This part forms the floor, step and rear wall of the cold store in a buffet cart. Datum: floor level under the deck's centre; y to the rear, z up, mm.

- The outer shell's foam-side faces are: floor z 215.8; riser y 44.2; step z 425.8; back y 374.2. Leave at least 44 mm for foam, which is poured against the part.
- It meets end walls at x ±715.9 and a front frame at y -264.2.
- A lift-out trough and three loose bars rest at z 885, y 260 to 272, with about 250 N in all.
- Screws of 4.2 mm hold the fan housing at x ±350 (rear wall z 745; step y 183) and the coil at x ±313, z 525 and 665. They are tapping screws, and cut their threads in steel pads, 25 mm square and 2 mm thick with 3.4 mm holes, which are welded to this part's foam side.
- Through the step pass a 63 mm pipe sleeve at x 515, y 229, and a 12 mm drain at x 150, y 260.

Cold, wet, with food acids. 500 a year.

One sheet can make the floor, riser, step, rear wall and trough ledge, so no seam is needed at the riser or the step. I use 0.8 mm 304 stainless, for the acids and for welding to the end walls. It is laser-cut and folded with four bends; 500 a year would hardly repay a press tool this long.

The floor lies at z 265, the riser at y -5, the step at z 475 and the rear wall at y 325. That leaves 49.2 mm for foam throughout, less 2 mm at the screw pads. The sheet is 1,431.8 mm long, to butt against the end walls.

At the top it turns forward 64 mm, to y 261, and so puts 11 mm of ledge under the trough's lip. This thin flange hangs on the bond of the foam above it. Screw holes are 4.8 mm. The sleeve and drain holes are 63.4 and 12.6 mm, small enough gaps to seal.

CAD program (FreeCAD, mm):

```python
"""Liner."""

import math

import FreeCAD as App
import Part
from FreeCAD import Vector

WIDTH, DEPTH, TOP, SKIRT = 1535, 750, 940, 55
DECK_X, BACK, EAVE = WIDTH / 2, DEPTH / 2, TOP - SKIRT
FRONT = -315
UNDER = 215
SKIN = 0.8
SHEET = 1
SIDE = DECK_X - SKIN
CLEAR = 4.8
WALL = 50  # foam, with its skin
STEP_Y, STEP_Z = 45, 425  # machine room
ROOM_X, ROOM_FRONT, ROOM_BACK = SIDE - WALL, FRONT + WALL, BACK - WALL
ROOM = [(ROOM_FRONT + SKIN, UNDER + WALL), (STEP_Y - WALL, UNDER + WALL), (STEP_Y - WALL, STEP_Z + WALL), (ROOM_BACK, STEP_Z + WALL), (ROOM_BACK, EAVE)]
ROOM_STEP, ROOM_REAR = STEP_Z + WALL + SKIN, ROOM_BACK - SKIN
WELL_Y = 5
WELL_W = 536
LEDGE = 12
LEDGE_Y = WELL_W / 2 - LEDGE
FIN_PITCH = 3
FINS = 20
PACKS = 10
PACK_L = FINS * FIN_PITCH
COIL_Y = 260
COIL_X = PACKS * PACK_L / 2
CHASE_AT = (515, 229)
CHASE_D = 63
HOOD_Y = 195
HOOD_TOP = 695
HOOD_LIP = 62
DRAIN_X = 150
DRAIN_D = 12
BOTH = (1, -1)

HOOD_SCREWS = [(x, HOOD_TOP + HOOD_LIP - 12) for x in (-350, 350)]
HOOD_FLOOR_SCREWS = [(x, HOOD_Y - 12) for x in (-350, 350)]
COIL_SCREWS = [(s * (COIL_X + 13), z) for s in BOTH for z in (525, 665)]


def at_corners(shape, points):
    """Picks the edges along X that pass through the given (y, z) points."""
    return [
        e
        for e in shape.Edges
        if any(math.hypot(e.CenterOfMass.y - y, e.CenterOfMass.z - z) < 0.01 for y, z in points)
    ]


def make_liner():
    # Folded sheet, with inside radii of SKIN
    path = ROOM + [(WELL_Y + LEDGE_Y, EAVE)]
    shifts = [(0, 1), (-1, 1), (-1, 1), (-1, 1), (-1, -1), (0, -1)]
    other = [(y + dy * SKIN, z + dz * SKIN) for (y, z), (dy, dz) in zip(path, shifts)]
    inside = [other[1], path[2], other[3], other[4]]
    outside = [path[1], other[2], path[3], path[4]]
    half = ROOM_X - SKIN
    corners = [Vector(-half, y, z) for y, z in path + other[::-1]]
    profile = Part.Face(Part.makePolygon(corners + corners[:1]))
    sheet = profile.extrude(Vector(2 * half, 0, 0))
    sheet = sheet.makeFillet(SKIN, at_corners(sheet, inside))
    sheet = sheet.makeFillet(2 * SKIN, at_corners(sheet, outside))

    rear_holes = [
        Part.makeCylinder(CLEAR / 2, 12, Vector(x, ROOM_REAR - SHEET, z), Vector(0, 1, 0))
        for x, z in HOOD_SCREWS + COIL_SCREWS
    ]
    floor = ROOM_STEP + SKIN
    down = Vector(0, 0, -1)
    floor_holes = [Part.makeCylinder(CLEAR / 2, 12, Vector(x, y, floor), down) for x, y in HOOD_FLOOR_SCREWS]
    chase = Part.makeCylinder((CHASE_D + 0.4) / 2, 12, Vector(*CHASE_AT, floor), down)
    drain = Part.makeCylinder((DRAIN_D + 0.6) / 2, 12, Vector(DRAIN_X, COIL_Y, floor), down)

    return sheet.cut(rear_holes + floor_holes + [chase, drain])


result = make_liner()
Part.show(result)
```
